Design the swinging arm of a bench stand that carries a 2.5 kg angle grinder. Positions are (forward, up) in mm from the pivot, arm raised.

- Pivot: 9.9 mm pin with a 10.08 mm knurled band, fixed in the arm; bracket gap 34 mm.
- Stops at 0 and 49° of downward swing, on a 6 mm web under the pivot. Its top is 16 mm below the axis and its faces lean 1°. It is 6 mm thick in a plane 20 mm behind the gap's front side, and each face flares by 2° from there towards both sides of the gap, to suit a drafted casting. Contact force 2.6 kN.
- Two grinder holders, clamped by M8 screws at (36, 77) and (99, 114), each sliding ±10 mm along a 31° line. Their seats lie 8 mm behind the gap's front side. Each holder's spacer straddles its seat with two lips, 2.5 mm high and 21.3 mm apart at their roots.
- M10 adjusting screws at (11, 190) and (78, 78).
- Handle with M8 stud at (97, 153), pointing 59° upwards; 200 N across it, 50 mm out.
- Spring hook, 2.6 mm wire, at (-36, 18.5), 240 N.
- Sliding, lockable 6 mm rod at (0, 68.5).
- 20,000 a year; light enough for a spring to lift.

So many interfaces on one light piece call for a pressure die casting in A380, powder coated. All the main features run parallel to the pivot, so the die opens that way with 2° of draft.

The arm is a shell, closed in front and open behind, with a 3 mm skin and 2.2 mm ribs. The hub fills the gap at 33.8 mm, which guides the arm sideways; its bore is reamed to 10 mm so that the knurl bites. Cast to that width, the hub could jam: its width varies by about ±0.25 mm and powder adds at least 0.12 mm, against 0.2 mm of play. So the casting has 0.5 mm more on the hub's back, which is milled after coating until 33.8 mm remain, the front's powder included. Even the narrowest casting, at 34.05 mm, leaves 0.25 mm to cut.

Two wedges under the hub form the heels. Each face is angled to lie flat on the web at its own end of the swing.

The holder slots leave 5 mm of metal under the screws' washers. Around each adjusting screw a hexagonal pocket holds a lock nut against a 4 mm seat. The rim is 5.5 mm thick under the handle, with two cheeks inside that stop its nut from turning.

The rod gets a lug 13 mm long with a 6.3 mm hole and a cross hole for an M5 locking screw.

The model, in CadQuery:

```python
"""Arm. raw: the casting, before its hub is milled and it is drilled.

x points forward and y up from the pivot's axis. z runs along that axis towards
the closed front face, from the parting plane 20 mm behind that face.
"""

from math import cos, radians, sin, tan
import cadquery as cq

DRAFT = 2
LEAN = tan(radians(DRAFT))
CLEAR = {5: 5.3, 6: 6.6, 8: 9, 10: 10.5}
FLATS = {5: 8, 6: 10, 8: 13, 10: 16}
NUT = {5: 4.7, 6: 5.2, 8: 6.8, 10: 8.4}
LOCK_NUT = {5: 6.2, 6: 7, 8: 9.2, 10: 11.4}


def pos(x, y=0, z=0):
    return cq.Location((x, y, z))


def turn(angle, axis=(0, 0, 1)):
    return cq.Location((0, 0, 0), axis, angle)


PIN_D = 10
CHEEK_GAP = 34
WEB_T, WEB_DROP, WEB_DRAFT = 6, 16, 1  # the stop in the bracket's gap
SWING = 49  # on a spindle 12 ahead of the grinder's side-handle holes, a 100 mm disc goes 8 into the slot in the stand's table and a 125 mm disc stays 5 off the bench
TILT, ARM_T, WALL = 31, 20, 3
HUB_W = CHEEK_GAP - 0.2
HUB_BACK = HUB_W - ARM_T
HUB_STOCK = 0.5  # on the casting, milled off the hub's back after coating
LEG_ANGLE, LEG_W, LEG_L, LEG_START = 70.5, 35.4, 56, 7
GRINDER = turn(TILT) * pos(107, 47)  # midway between the holders, y along the grinder
EDGE_Y, TOP_Y, LOW_Y, SLOPE = -18.7, 110.5, -20.5, 28
BOSS_R, CORNER_R, RECESS_R = 12.2, 20.7, 10
APEX = TOP_Y + BOSS_R / sin(radians(SLOPE))
BOSSES = [(TOP_Y, 7, 3), (LOW_Y, 17, 12)]  # place, depth of the recess, height behind the parting
SEAT_T = 4  # under the nuts
SLOT_X, SLOT_L, SLOT_W, SLOT_SINK = 36.5, 20, 16.8, 3
RAIL_W, RAIL_Z = 21.5, 12
RIB, CROSS_RIB, POCKET_R = 2.2, (49, 19.5), 2.4  # the cross rib ends there, at the handle's nut
HOOK, LUG_T, HOOK_D = (-36, 18.5), 6, 4.5
HEELS = [(-1, 0, 19.3, 10.6, (11, 4)), (1, SWING, 20.2, 14.9, (12, 13.8))]  # side of the web, swing, depth of tip and of root, end of the back
HEEL_LAND = 1.6
ROD_AT = pos(0, 68.5) * turn(TILT - SLOPE)
ROD_LUG_T, ROD_LUG_H, ROD_HOLE = 13, 16.5, 6.3
LOCK_Z = 5.5
LOCK_SEAT = 11
LOCK_AT = ROD_AT * pos(0, 0, LOCK_Z) * turn(-90, (1, 0, 0))
HANDLE_SEAT = GRINDER * pos(0, APEX) * turn(SLOPE) * pos(0, -116)
HANDLE_WALL, HANDLE_SEAT_L = 5.5, 44  # the rim is thicker under the handle
NUT_SLOT_W, NUT_SLOT_L = 14.2, 10.5  # two cheeks keep the handle's nut from turning
HANDLE_AT = HANDLE_SEAT * turn(-DRAFT, (0, 1, 0)) * pos(0, 0, 9) * turn(90, (0, 1, 0))
STUD_HOLE = 8.4


def at(place, z=0):
    return cq.Workplane(cq.Plane(place * pos(0, 0, z)))


def profile(wires):
    return cq.Workplane().newObject(wires).toPending()


def polygon(points, *corners):
    """A polygon, with some corners (place, radius) rounded."""
    sketch = cq.Sketch().polygon([*points, points[0]])
    for point, radius in corners:
        nearest = cq.selectors.NearestToPointSelector((*point, 0))
        sketch = sketch.vertices(nearest).fillet(radius).reset()
    return sketch


def offset(wires, amount):
    return [moved for wire in wires for moved in wire.offset2D(amount)]


def round_corners(wires, radius):
    """Rounds the outside corners of the wires; a negative radius rounds the inside ones."""
    return offset(offset(wires, -radius), radius)


def drafted(sketch, amount, angle=DRAFT, edge=0):
    """Extrudes the sketch along z, narrowing by the draft angle; edge rounds its far end."""
    prism = sketch.extrude(amount, taper=angle)
    if edge:
        prism = prism.faces(">Z" if amount > 0 else "<Z").edges().fillet(edge)
    return prism


LEG = turn(LEG_ANGLE)
ARM_SLOTS = [GRINDER * pos(s * SLOT_X) for s in (-1, 1)]


def leg_outline(length):
    return (
        at(LEG)
        .moveTo(length, LEG_W / 2)
        .lineTo(LEG_START, LEG_W / 2)
        .threePointArc((LEG_START - LEG_W / 2, 0), (LEG_START, -LEG_W / 2))
        .lineTo(length, -LEG_W / 2)
        .close()
    )


def arm_outline():
    half = (APEX - EDGE_Y) * tan(radians(SLOPE))
    head = (
        cq.Workplane()
        .polyline([(-half, EDGE_Y), (half, EDGE_Y), (0, APEX)])
        .close()
        .extrude(-1)
        .edges("|Z").edges("<Y").fillet(CORNER_R)
        .edges("|Z").edges(">Y").fillet(BOSS_R)
        .union(cq.Workplane().center(0, LOW_Y).circle(BOSS_R).extrude(-1))
    )
    blank = leg_outline(85).extrude(-1).union(head.val().moved(GRINDER))
    return round_corners(blank.faces(">Z").wires().vals(), -1.5)


def arm_pockets(outline):
    """The room between the ribs, as it ends under the face of the arm."""
    lean = (HUB_W - WALL) * LEAN  # the ribs grow by this on each side, from the back of the hub
    rib = RIB + 2 * lean
    room = profile(offset(outline, -WALL - (ARM_T - WALL) * LEAN)).extrude(-1)
    ribs = [
        cq.Workplane().circle(PIN_D / 2 + 3 + lean),
        at(LEG * pos(-LEG_W / 2)).rect(LEG_W, 8 + 2 * lean),
        at(LEG * pos(LEG_L + 2)).rect(rib, 2 * LEG_W),
        at(LEG * pos(LEG_L / 2 + 2)).rect(rib, 2 * LEG_W),
        at(LEG * pos((LEG_L + 2) / 2)).rect(LEG_L + 2, rib),
        at(HANDLE_SEAT)
        .rect(2 * (HANDLE_WALL - HUB_BACK * LEAN - 2), HANDLE_SEAT_L - 4)
        .offset2D(2 + lean),
        at(HANDLE_SEAT)
        .rect(2 * (HANDLE_WALL + NUT[8] - 1), NUT_SLOT_W + 2 * RIB - 2)
        .offset2D(1 + lean),
        at(GRINDER * pos(CROSS_RIB[0] - APEX / 2, CROSS_RIB[1])).rect(APEX + 2 * lean, rib),
        at(GRINDER * pos(0, (LOW_Y + TOP_Y) / 2)).rect(rib, TOP_Y - LOW_Y),
        at(GRINDER * pos(0, TOP_Y)).circle(BOSS_R + lean),
        at(GRINDER * pos(0, LOW_Y)).circle(BOSS_R + lean),
    ]
    for sketch in ribs:
        room = room.cut(sketch.extrude(2, both=True))
    return round_corners(room.faces(">Z").wires().vals(), POCKET_R - lean)


def heel_outline(side, tip, root, back):
    """A wedge under the hub, drawn with its face flat on one side of the bracket's web; it is turned to its swing when placed."""
    top, end = [(WEB_T / 2 + (depth - WEB_DROP) * tan(radians(WEB_DRAFT)), -depth) for depth in (root, tip)]
    points = [
        (0, -PIN_D / 2),
        (top[0] - 3, top[1] + 1.6),
        top,
        end,
        (end[0] + HEEL_LAND, end[1]),
        (back[0], -back[1]),
    ]
    return polygon([(side * x, y) for x, y in points], ((side * top[0], top[1]), 1.5))


raw = False
stock = HUB_STOCK if raw else 0

outline = arm_outline()
pockets = arm_pockets(outline)

arm = drafted(profile(outline), ARM_T, edge=0.7)
arm = arm.union(drafted(leg_outline(LEG_L), -HUB_BACK - stock))

for side, swing, tip, root, back in HEELS:
    heel = heel_outline(side, tip, root, back)
    for height in (ARM_T - 2, 2 - HUB_BACK):
        arm = arm.union(drafted(at(turn(swing)).placeSketch(heel), height))

lug = polygon(
    [(-44, 18.3), (-38.5, 12), (-20, 18.5), (-12, 10), (-3, 43)],
    ((-44, 18.3), 4),
    ((-38.5, 12), 4),
    ((-20, 18.5), 7),
)
arm = arm.union(drafted(cq.Workplane().placeSketch(lug), LUG_T, edge=0.7))

rod_lug = (
    at(ROD_AT)
    .polyline([(-6.8, ROD_LUG_H), (-6.8, -3), (-1, -7), (8, -7), (8, ROD_LUG_H)])
    .close()
)
arm = arm.union(drafted(rod_lug, ROD_LUG_T, edge=0.7))
lock_l = LOCK_NUT[5] + 0.6
lock_slot = at(ROD_AT * pos(0, LOCK_SEAT + 0.1 - lock_l / 2)).rect(FLATS[5] + 0.5, lock_l)
arm = arm.cut(drafted(lock_slot, LOCK_Z + 5, 0.6))

for pocket in pockets:  # they widen towards the back of the hub
    room = profile([pocket]).extrude(WALL - HUB_W - stock, taper=-DRAFT).faces(">Z").edges().fillet(1)
    arm = arm.cut(room.translate((0, 0, ARM_T - WALL)))

nut_slot = at(HANDLE_SEAT * pos(-HANDLE_WALL - NUT_SLOT_L / 2)).rect(NUT_SLOT_L, NUT_SLOT_W)
arm = arm.cut(drafted(nut_slot, ARM_T - WALL))

for slot in ARM_SLOTS:
    rail = at(slot, ARM_T - 1).slot2D(SLOT_L + RAIL_W, RAIL_W)
    arm = arm.union(drafted(rail, RAIL_Z - ARM_T + 1, 3))
    for width, start, end in ((SLOT_W, ARM_T, ARM_T - SLOT_SINK), (CLEAR[8], ARM_T - SLOT_SINK, RAIL_Z)):
        arm = arm.cut(drafted(at(slot, start).slot2D(SLOT_L + width, width), end - start, 3))

for y, recess, height in BOSSES:
    boss, seat = GRINDER * pos(0, y), ARM_T - recess - SEAT_T
    arm = arm.union(drafted(at(boss).circle(BOSS_R), -height))
    arm = arm.cut(drafted(at(boss, ARM_T).circle(RECESS_R), -recess))
    # this keeps the nut from turning
    flat = FLATS[10] / 2 - 0.04 + (seat + height) * tan(radians(0.6))
    hexagon = at(boss, -height).polygon(6, 2 * flat / cos(radians(30)))
    arm = arm.cut(drafted(hexagon, seat + height, 0.6))
    arm = arm.cut(drafted(at(boss, seat).circle(CLEAR[10] / 2), SEAT_T, -3))

if not raw:
    for place, d in ((pos(0), PIN_D), (pos(*HOOK), HOOK_D), (ROD_AT, ROD_HOLE)):
        arm = arm.cut(at(place).circle(d / 2).extrude(HUB_W, both=True))
    arm = arm.cut(at(LOCK_AT).circle(CLEAR[5] / 2).extrude(ROD_LUG_H))
    arm = arm.cut(at(HANDLE_AT).circle(STUD_HOLE / 2).extrude(1.5 * HANDLE_WALL, both=True))

result = arm
```
